On a painted media cabinet, the front edges of two 18 mm panels beside the centre doors are raw and need a facing that takes knocks from equipment being lifted in and out. Measured from the panel's edge and its mid-height, the facing fits between two horizontal lips 668 mm apart that stand 15 mm forward and are glued on after it, and should stay behind their fronts; the door beside it has its face 4 mm forward. The panel's edge already has three slots for 47 mm long, 4 mm thick biscuits, at mid-height and 256 mm above and below, and each biscuit will stand about 8 mm out of it. Rooms are heated, and 4,000 facings are needed a year.

A facing that gets knocked should be hard, so it is ash, 18 mm wide to match the panel and 12 mm thick. That keeps it 3 mm behind the lips.

Both front edges are rounded to 8 mm, leaving a 2 mm flat on the nose. The rounding begins 4 mm from the glue face, level with the door's front, so the door lies beside a straight flank.

The section is constant, so it is moulded in long lengths and sawn square to 668 mm. Three slots are then routed in the glue face with the nose down. They are 8 mm deep, leaving 4 mm of wood in front, and 51 mm long, so the piece can slide a little on its biscuits until both ends line up. Glue does the holding.

The model, in CadQuery:

```python
"""Centre upright, laid on its glue face: X runs along the panel's height from its middle, Z forward from its edge."""

import cadquery as cq


def row(number, pitch):
    return [pitch * (k - (number - 1) / 2) for k in range(number)]


DOOR_H = 662
GAP = 3
BISCUIT_L = 47
BISCUIT_T = 4
BISCUIT_DEPTH = 8
BISCUIT_LEVELS = row(3, 256)
BOARD = 18
NOSE_R = 8
NOSE = 12
BAY_H = DOOR_H + 2 * GAP
length = BAY_H
biscuits = BISCUIT_LEVELS

moulding = (
    cq.Workplane("XY")
    .box(length, BOARD, NOSE, centered=(True, True, False))
    .edges("|X and >Z")
    .fillet(NOSE_R)
)

slots = (
    cq.Workplane("XY")
    .pushPoints([(x, 0) for x in biscuits])
    .slot2D(BISCUIT_L + BISCUIT_T, BISCUIT_T)
    .extrude(BISCUIT_DEPTH)
)

result = moulding.cut(slots)
```
